- Inner length of a drone's removable right wing, 462.5 mm along the span. The tip panel is bonded to its outer end.
- Datum: the leading edge at the root face.
- Section NACA 3414 at 2 degrees. Chord 330 mm at the root, 303 mm at the outer end, where the leading edge lies 8 mm further aft.
- Main spar: 32 mm tube, 95 mm aft, 5 mm up. Rear spar: 12 mm tube, 195 mm aft, 2 mm up. Both run right through and are bonded in.
- An M4 x 40 screw enters from below, 18 mm from the root, and passes right through the main spar and the joiner tube inside it. Its head seats 15.5 mm below the datum. The panel may sit 1.5 mm off along the span.
- A 26 x 12 mm connector sits in the root face, 166 mm aft, 3 mm up. Its cables run on to the tip.
- Lift on this length: 240 N at 3 g. Rain and sun.
- 40 a year.

The tubes carry the bending, so the panel has to hold the aerofoil and pass its lift to them. Forty a year do not pay for moulds. I sinter it in PA12 in one piece, then fill and paint it.

The skin is 1 mm, thickened at the leading edge, where knocks land. Ribs 2 mm thick stand about 115 mm apart, and the root rib is 4 mm because it meets the joint. A 2 mm web along the main spar ties upper and lower skin to the tube. Bores have 0.2 mm on the diameter for glue, with a groove along each edge of the web. Sintering scatters by about 0.3 mm, so the bores are sanded until both tubes slide through dry. The groove is 0.5 mm deep, 33.2 mm across the pair, and filled with thickened epoxy. One of 0.05 mm would be lost in that scatter, and the ribs would scrape the web's glue off the tube.

A wide passage behind the web takes the cables, and a 20 mm one runs ahead of it. Both also let loose powder out of the bays.

The lock screw passes a solid block in a slot 7.5 mm long, so the tubes place the screw and the panel's scatter does no harm.

The model, in FreeCAD:

```python
"""Right mid panel, mirrored from the left one.

x points to the left wing, y aft and z up; the brief's datum lies at (-477.5, 0, 488).
"""

import math

import FreeCAD as App
import Part
from FreeCAD import Vector

X, Y, Z = Vector(1, 0, 0), Vector(0, 1, 0), Vector(0, 0, 1)
CLEAR = {3: 3.4, 4: 4.5, 5: 5.5, 6: 6.6}
BOND = 0.1  # glue line
GLUE_GROOVE = 0.5  # depth beyond the bore, so that the web's glue passes the ribs
SKIN, RIB, NOSE_BEAD = 1.0, 2.0, 3.0
ROOT_CHORD, TIP_CHORD, WING_RATIO, CAMBER, INCIDENCE = 330, 275, 0.14, 0.03, 2
WING_Z, TIP_SWEEP, TIP_DROP, TRAILING_EDGE = 488, 16, 2, 1.6
PANEL_JOINT_X = 940  # each outer wing is two bonded lengths
TIP_X = 1412
SPAR_Y, SPAR_Z, REAR_SPAR_Y, REAR_SPAR_Z = 95, 493, 195, 490
OUTER_SPAR_D, OUTER_SPAR_LENGTH = 32, 600
OUTER_REAR_SPAR_D, OUTER_REAR_SPAR_LENGTH = 12, 865
REAR_PIN_GRIP = 40
LOCK_FROM_FACE, LOCK_Z = 18, 472.5  # the screw that keeps the joiner in the main spar: its distance from the root face, and the height of its head's seat
SEAM = 1.5  # how far the panel may sit off along the span, either way
WAY_Z = 491
SIGNAL_WAY_Y = 150
WING_SIGNAL_Y = 166
SIGNAL_FACE_WIDTH, SIGNAL_FACE_HEIGHT, SIGNAL_FACE_DEPTH = 26, 12, 14
LAMP_Z = 489
BOOM_X = 460
BOOM_W = 35
BOOM_OUT = BOOM_X + BOOM_W / 2
SILL = 468


def across(x, y, z):
    """A place that looks along the span, with its width along y."""
    return App.Placement(Vector(x, y, z), App.Rotation(Y, Z, X))


def block(xs, ys, zs):
    return Part.makeBox(xs[1] - xs[0], ys[1] - ys[0], zs[1] - zs[0], Vector(xs[0], ys[0], zs[0]))


def about(middle, size):
    return middle - size / 2, middle + size / 2


def rod(start, length, d):
    return Part.makeCylinder(d / 2, length, Vector(*start), X)


def slab(place, width, height, corner, depth):
    """A rounded rectangle, extruded along the place's z."""
    w, h = width / 2, height / 2
    a, b = w - corner, h - corner
    outline = Part.Wire([
        Part.makeLine(Vector(w, -b, 0), Vector(w, b, 0)),
        Part.makeCircle(corner, Vector(a, b, 0), Z, 0, 90),
        Part.makeLine(Vector(a, h, 0), Vector(-a, h, 0)),
        Part.makeCircle(corner, Vector(-a, b, 0), Z, 90, 180),
        Part.makeLine(Vector(-w, b, 0), Vector(-w, -b, 0)),
        Part.makeCircle(corner, Vector(-a, -b, 0), Z, 180, 270),
        Part.makeLine(Vector(-a, -h, 0), Vector(a, -h, 0)),
        Part.makeCircle(corner, Vector(a, -b, 0), Z, 270, 360),
    ])
    face = Part.Face(outline).transformed(place.toMatrix())
    return face.extrude(place.Rotation.multVec(Z) * depth)


def foil_point(chord, s):
    """NACA four-digit outline: s runs from -1 under the trailing edge, round the nose, to 1 above it."""
    t = s * s
    half = 5 * WING_RATIO * (0.2969 * abs(s) - 0.126 * t - 0.3516 * t**2 + 0.2843 * t**3 - 0.1036 * t**4)
    mean = CAMBER * (1 - ((t - 0.4) / (0.4 if t < 0.4 else 0.6)) ** 2) - t * math.tan(math.radians(INCIDENCE))
    return Vector(t * chord, mean * chord + math.copysign(half * chord + t * TRAILING_EDGE / 2, s), 0)


def wing_station(x):
    """The nose point and the chord at x."""
    share = max(0, (abs(x) - BOOM_OUT) / (TIP_X - BOOM_OUT))
    nose = Vector(x, TIP_SWEEP * share, WING_Z - TIP_DROP * share)
    return nose, ROOT_CHORD + (TIP_CHORD - ROOT_CHORD) * share


def foil(x, wall=0.0, bead=0.0):
    nose, chord = wing_station(x)
    last = 1.0
    while wall and (foil_point(chord, last) - foil_point(chord, -last)).Length < 2 * wall + 1:
        last -= 0.005
    points = []
    for k in range(-12, 13):
        s = last * k / 12
        along = foil_point(chord, s + 0.001) - foil_point(chord, s - 0.001)
        along.normalize()
        p = foil_point(chord, s) + along.cross(Z) * wall + X * (bead * (1 - abs(s)) ** 4)
        points.append(nose + Vector(0, p.x, p.y))
    curve = Part.BSplineCurve()
    curve.interpolate(Points=points, Parameters=[float(k) for k in range(25)])
    return Part.Wire([curve.toShape(), Part.makeLine(points[-1], points[0])])


def span(start, end, wall=0.0, bead=0.0):
    return Part.makeLoft([foil(start, wall, bead), foil(end, wall, bead)], True, True)


def bays(start, end, count):
    """The rooms between evenly spaced ribs."""
    step = (end - start - RIB) / count
    return [span(start + RIB + k * step, start + (k + 1) * step, SKIN, NOSE_BEAD) for k in range(count)]


def connector_seat(place):
    """A window with a shoulder for the connector's flange."""
    width, height = SIGNAL_FACE_WIDTH + 2 * BOND, SIGNAL_FACE_HEIGHT + 2 * BOND
    return [
        slab(place, width, height, 2, SIGNAL_FACE_DEPTH),
        slab(place, width + 3, height + 3, 3, 1.5),
    ]


def wing_room(start, end, count, way_from, way_to):
    """Bays on both sides of the spar's web, joined by a cable way ahead of it and one behind it."""
    rooms = bays(start, end, count)
    room = rooms[0].multiFuse(rooms[1:])
    room = room.cut(block((start, end), about(SPAR_Y, RIB), about(SPAR_Z, 70)))
    room = room.fuse(rod((way_from, 56, LAMP_Z), way_to - way_from, 20))
    return room.fuse(slab(across(way_from, SIGNAL_WAY_Y, LAMP_Z), 56, 18, 8, way_to - way_from))


def spar_seat(start, y, z, length, d):
    """A bore through the ribs, with a glue groove along each edge of the web."""
    return [
        rod((start, y, z), length, d + 2 * BOND),
        block((start, start + length), about(y, RIB + 0.6), about(z, d + 2 * BOND + 2 * GLUE_GROOVE)),
    ]


def outer_spar_bores():
    bores = spar_seat(BOOM_OUT, SPAR_Y, SPAR_Z, OUTER_SPAR_LENGTH + 1, OUTER_SPAR_D)
    rear_length = OUTER_REAR_SPAR_LENGTH - REAR_PIN_GRIP + 1
    bores.append(rod((BOOM_OUT, REAR_SPAR_Y, REAR_SPAR_Z), rear_length, OUTER_REAR_SPAR_D + 2 * BOND))
    return bores


def lock_hole(x):
    """A slot along the span: the tubes place the screw, not the panel."""
    seat = App.Placement(Vector(x, SPAR_Y, LOCK_Z), App.Rotation())
    return [
        slab(seat, 9 + 2 * SEAM, 9, 4, -6),
        slab(seat, CLEAR[4] + 2 * SEAM, CLEAR[4], 2, 41.5),
    ]


def make_left_mid_panel():
    room = wing_room(BOOM_OUT + 2, PANEL_JOINT_X, 4, BOOM_OUT + 20, PANEL_JOINT_X + 1)
    room = room.cut(block(about(BOOM_OUT + LOCK_FROM_FACE, 16), about(SPAR_Y, 14), (SILL, SPAR_Z)))
    panel = span(BOOM_OUT, PANEL_JOINT_X).cut(room)
    for tool in (
        outer_spar_bores()
        + lock_hole(BOOM_OUT + LOCK_FROM_FACE)
        + connector_seat(across(BOOM_OUT, WING_SIGNAL_Y, WAY_Z))
    ):
        panel = panel.cut(tool)
    return panel.removeSplitter()


part = make_left_mid_panel()

result = part.mirror(Vector(0, 0, 0), X)
Part.show(result)
```
